Squeezing this handle drives the ratchet of a duct cutter. From its hinge, a 6 mm shaft, with y toward the jaw and the tool shut, it carries a 5 mm drive pin at (6.3, −15.5) and a 3 mm latch pin at (32.3, −146.5). A pawl 12.0 mm wide turns on the shaft and one 16.4 mm wide on the drive pin; the handle must tip both off the teeth when pulled wide open. The latch on its pin is 13.6 mm wide, 13.9 mm with its washer. The frame gives it a bay 24 mm wide at the hinge. It closes 1.3° past shut onto a pad in the rear half near (35, −18), and opens 48.5° onto a rear pad whose face passes 7.8 mm from the hinge. A spring in the rear half pushes it open; one in the front half must be met at 26°, near (18, 16). The hand gives up to 300 N, 103 mm from the hinge, through a bonded grip 2 mm thick. Outdoors; 20,000 a year.

I make it a channel: two cheeks hold the pins at both ends and the pawls lie between them. Die casting in A380 forms it with one slide for the channel, whose walls taper by 1°. The pin holes are drilled through both cheeks in one jig, so they line up.

Over the hinge it is 23.4 mm wide, 0.3 mm a side less than the bay. Lower down the cheeks widen to 28 mm. At the drive pin each is about 5.3 mm thick, so 2,500 N of pawl load bears 1,250/(5 × 5.3) = 47 MPa.

The channel's back wall runs 6.2 mm from the line through the hinge shaft and the drive pin. Wide open, it meets the pawls' tails and tips them off the teeth. The rear cheek ends in a nose for the opening spring and the open stop; the front cheek has a longer finger that meets its spring at 26°. A 2 mm recess with a wavy edge takes the grip flush.

CAD program (CadQuery, mm):

```python
"""Moving handle, with the tool shut.

The origin is the blade's pivot, so the hinge lies at (-47, -21); y runs toward the jaw, z toward the front half.
"""

from math import atan2, cos, degrees, radians, sin, tan
import cadquery as cq


def polar(radius, angle, centre=(0, 0)):
    return centre[0] + radius * cos(radians(angle)), centre[1] + radius * sin(radians(angle))


def bearing(start, end):
    return degrees(atan2(end[1] - start[1], end[0] - start[0]))


HINGE = (-47, -21)
DRIVE_PIN = (-40.7, -36.5)
LATCH_PIN = (-14.7, -167.5)
HINGE_D = 6
DRIVE_PIN_D = 5
LATCH_PIN_D = 3
RUNNING_PLAY = 0.03
DRAFT = 2
ROOT_R = 0.8
FACE = 15
EDGE_R = 0.9
GRIP_Y = -67.5
TAIL_Y = -171.5
NOSE = (-45.5, -4.5)
NOSE_ROOT = (-36.7, -25.4)
HANDLE_HALF = 11.7
GRIP_WALL = 2
FLANK_DRAFT = 1
MOVING = ((-7, -9.5), ((GRIP_Y, -38.6, 4.5), (-74, -34.6, 5.5), (-80.5, -29.6, 6.5), (-87, -24.8, 7), (-93.5, -23.2, 7),
                       (-101, -24, 7), (-112, -25.2, 7), (-126, -26, 7), (-141, -25.8, 7), (-156, -24.7, 7), (TAIL_Y, -22.9, 7)))
MOVING_WAVE = ((-44, -69.6), (-37, -70), (-29.4, -71), (-21.2, -74.4), (-12.5, -89), (-15.7, -102.8), (-12.7, -116.4),
               (-16.3, -131.8), (-13.1, -147), (-19.2, -159), (-25, -161.6), (-31, -163))
CHEEK, HINGE_CHEEK, SHOULDER_Y, BACK_CHAMFER, SLIDE_DRAFT = 14, 11.7, -57, 2, 1
BACK_TURN, BACK_OUT, BACK_IN = bearing(HINGE, DRIVE_PIN), 9.4, 6.2


def on_back(along, offset):
    """A point of the moving handle's back wall, which runs beside the hinge shaft and the drive pin."""
    return polar(along, BACK_TURN, polar(offset, BACK_TURN - 90, HINGE))


CHEEK_OUTLINE = [(*on_back(-2.3, BACK_OUT), 12), (-42.5, SHOULDER_Y, 0), (-6.7, SHOULDER_Y, 0), (-7, -53, 12), (-10.4, -46, 8),
                 (-10, -37.2, 4.5), (-17.6, -39, 5), (-32.5, -35.3, 4), (-35.6, -30, 12), (*NOSE_ROOT, 10)]
REAR_NOSE = [(*NOSE, 2), (-50.5, -13, 6)]  # the opening spring pushes on it
FRONT_FINGER = [(-42.6, -13, 12), (-37.7, 1, 2.6), (-42.9, 2.4, 2.6), (-50.5, -13, 20)]  # meets the spring in the front half
HANDLE_BORES = [(HINGE, HINGE_D + RUNNING_PLAY), (DRIVE_PIN, DRIVE_PIN_D), (LATCH_PIN, LATCH_PIN_D)]
CHEEK_STEP = [(-60, -28.4, 0), (-30, -31.8, 0), (-30, 5, 0), (-60, 5, 0)]
CHANNEL = [  # plan, and half the width at an x: at the hinge, round the drive pawl, under the grip
    ([(-62, -21, 0), (*on_back(-1.8, BACK_IN), 0), (*on_back(9, BACK_IN), 0), (0, -35, 0), (0, 5, 0), (-62, 5, 0)], 6.3, -55),
    ([(*on_back(3.5, BACK_IN), 0), (*on_back(42, BACK_IN), 0), (0, -64.5, 0), (0, -23.5, 0)], 8.5, -49),
    ([(*on_back(38, BACK_IN), 0), (*on_back(47, BACK_IN), 10), (-18.6, -87, 15), (-21.2, -130, 200), (-18.6, -175, 0), (0, -175, 0), (0, -56, 0)], 6.9, -21)]


def lean(height, angle=DRAFT):
    return height * tan(radians(angle))


def with_neighbours(corners):
    return zip(corners[-1:] + corners[:-1], corners, corners[1:] + corners[:1])


def outline(corners, z=0):
    """A closed wire from corners (x, y, radius), at a height."""
    path = cq.Workplane("XY", origin=(0, 0, z))
    for i, (before, corner, after) in enumerate(with_neighbours(corners)):
        point, radius = cq.Vector(*corner[:2]), corner[2]
        back = (cq.Vector(*before[:2]) - point).normalized()
        ahead = (cq.Vector(*after[:2]) - point).normalized()
        half = back.getAngle(ahead) / 2
        start = point + back * (radius / tan(half))
        path = path.lineTo(start.x, start.y) if i else path.moveTo(start.x, start.y)
        if radius:
            middle = point + (back + ahead).normalized() * (radius / sin(half) - radius)
            end = point + ahead * (radius / tan(half))
            path = path.threePointArc((middle.x, middle.y), (end.x, end.y))
    return path.close()


def drawn_in(corners, depth):
    """The corners of a counterclockwise outline whose walls have moved inward."""
    moved = []
    for before, corner, after in with_neighbours(corners):
        point, radius = cq.Vector(*corner[:2]), corner[2]
        u = (point - cq.Vector(*before[:2])).normalized()
        v = (cq.Vector(*after[:2]) - point).normalized()
        point = point + cq.Vector(0, 0, 1).cross(u + v) * (depth / (1 + u.dot(v)))
        if radius:
            radius += -depth if u.cross(v).z > 0 else depth
        moved.append((point.x, point.y, radius))
    return moved


def drafted(corners, height, angle=DRAFT):
    """An outline of the XY plane raised to a height, its walls leaning in."""
    top = outline(drawn_in(corners, lean(height, angle)), height)
    return cq.Workplane(obj=cq.Solid.makeLoft([outline(corners).val(), top.val()], True))


def handle_bar(handle, inset=0):
    """The front half of a handle from the neck to the tail; with an inset, the bed of its grip."""
    (neck_x, tail_x), rows = handle
    sections = []
    for y, back, radius in rows:
        inner = neck_x + (tail_x - neck_x) * (y - GRIP_Y) / (TAIL_Y - GRIP_Y)
        way, half = 1 if back > inner else -1, HANDLE_HALF - inset
        back, inner, foot = back - way * inset, inner - way * inset, -inset / 2
        corners = [(inner, foot, 0), (back - way * lean(foot), foot, 0),
                   (back - way * lean(half), half - lean(abs(back - inner), FLANK_DRAFT), radius - inset), (inner + way * lean(half), half, EDGE_R)]
        sections.append(outline(corners).val().moved(cq.Location((0, y, 0), (1, 0, 0), 90 - DRAFT)))
    return cq.Workplane(obj=cq.Solid.makeLoft(sections))


def grip_zone(wave):
    """All that lies behind a grip's wavy edge, in the front half; its ends are drafted."""
    middle, height, wires = (wave[0][1] + wave[-1][1]) / 2, 30, []
    far = wave[0][0] * 2.5
    for z in (0, height):
        points = [(x, middle + (y - middle) * (1 + lean(z) / (wave[0][1] - middle))) for x, y in wave]
        line = (
            cq.Workplane("XY", origin=(0, 0, z))
            .spline(points)
            .lineTo(far, points[-1][1] - 5)
            .lineTo(far, points[0][1] + 5)
            .close()
        )
        wires.append(line.val())
    return cq.Workplane(obj=cq.Solid.makeLoft(wires, True))


def with_handle(head, handle, wave):
    """A head, the ramp down to its handle, and that handle with the recess for its grip."""
    bar = handle_bar(handle)
    ends = head.faces("<Y").val(), bar.faces(">Y").val()
    ramp = cq.Workplane(obj=cq.Solid.makeLoft([f.outerWire() for f in ends], True))
    body = head.union(ramp).union(bar)
    body = body.faces("<Y").edges("not <Z").fillet(ROOT_R)
    return body.cut(grip_zone(wave).cut(handle_bar(handle, GRIP_WALL)))


def handle_outside(front):
    """A half of the moving handle, still solid, drawn toward +z."""
    head = (
        drafted(CHEEK_OUTLINE + (FRONT_FINGER if front else REAR_NOSE), CHEEK)
        .cut(outline(CHEEK_STEP, HINGE_CHEEK).extrude(CHEEK))
        .faces(">Z").edges()
        .filter(lambda e: e.Center().x > -36.5 and e.Center().y > SHOULDER_Y + 1)
        .fillet(EDGE_R)
        .faces(">Z").edges(cq.selectors.NearestToPointSelector((*on_back(20, BACK_OUT), CHEEK)))
        .chamfer(BACK_CHAMFER)
    )
    return with_handle(head, MOVING, MOVING_WAVE)


def handle_channel():
    """The front half of the channel that the slide forms."""
    zones = []
    for corners, half, x in CHANNEL:
        left, right = -70, 10
        below = (
            cq.Workplane("XZ")
            .polyline([(left, -1), (right, -1), (right, half + lean(right - x, SLIDE_DRAFT)), (left, half + lean(left - x, SLIDE_DRAFT))])
            .close()
            .extrude(200, both=True)
        )
        zones.append(outline(corners).extrude(CHEEK).intersect(below).faces(">Z").edges().fillet(ROOT_R))
    return zones[0].union(zones[1]).union(zones[2])


channel = handle_channel()
handle = handle_outside(True).union(handle_outside(False).mirror("XY"))
handle = handle.cut(channel).cut(channel.mirror("XY"))
for centre, diameter in HANDLE_BORES:
    handle = handle.cut(cq.Workplane("XY").moveTo(*centre).circle(diameter / 2).extrude(FACE, both=True))

result = handle
```
